One central M10 bolt of class 10.9 clamps a robot's wheel hub against a shoulder on its axle with 38 kN, and this part passes the bolt's force to the hub. The hub's outer face is the datum: the axle ends 0.5 mm below it, in a 25 mm bore with a 0.5 mm chamfer and an 8 mm keyway that reaches 15.8 mm from the axis. The key lies flush with the axle's end and must not creep out. The hub's flat face ends at 47.6 mm diameter, and the bolt's head is 16 mm across flats. Mud and water reach it. 400 are needed a year.

This is a small ring that bridges a large hole, so bending decides it. The head presses at a mean radius of about 6.9 mm and the hub supports it at about 15.2 mm. The ring moment is 38,000 × 8.3 / 2π = 50 N m. Over a section 12.75 mm wide and 6 mm thick that averages about 660 MPa; the bore's edge sees more and may yield slightly.

Mild steel would dish and let the clamp force go. I turn it from quenched and tempered 42CrMo4 bar, which yields at about 750 MPa in this size, and zinc plate it.

- **Outside, 36 mm:** covers the keyway's 15.8 mm reach, so the key is trapped, and stays on the hub's flat face.
- **Bore, 10.5 mm:** close to the bolt, to leave the head as much support as possible.
- **Edges:** chamfered 0.5 mm.

The model, in build123d:

```python
"""Hub washer. Bridges the hub's bore. The bolt, at 65 N m, clamps the hub to the axle's shoulder with 38 kN: 89 N m by friction, and 265 N m of tilt."""

from build123d import *

HUB_WASHER = (10.5, 36, 6)  # bore, outside, thickness
LEAD_IN = 0.5


def outline(points):
    """A sketch through the corners; a third number rounds that corner."""
    with BuildSketch() as sketch:
        with BuildLine():
            Polyline(*[p[:2] for p in points], close=True)
        make_face()
        for p in points:
            if len(p) > 2:
                fillet(sketch.vertices().sort_by_distance((p[0], p[1], 0))[0], p[2])
    return sketch.sketch


def half_section(points):
    """A profile of (radius, height) corners, ready to revolve about z."""
    return Plane.XZ * outline(points)


def ring_section(bore, outside, length, edge):
    a, b = bore / 2, outside / 2
    return half_section([(a + edge, 0), (b - edge, 0), (b, edge), (b, length - edge), (b - edge, length), (a + edge, length), (a, length - edge), (a, edge)])


with BuildPart() as washer:
    revolve(ring_section(*HUB_WASHER, LEAD_IN), Axis.Z)

result = washer.part
```
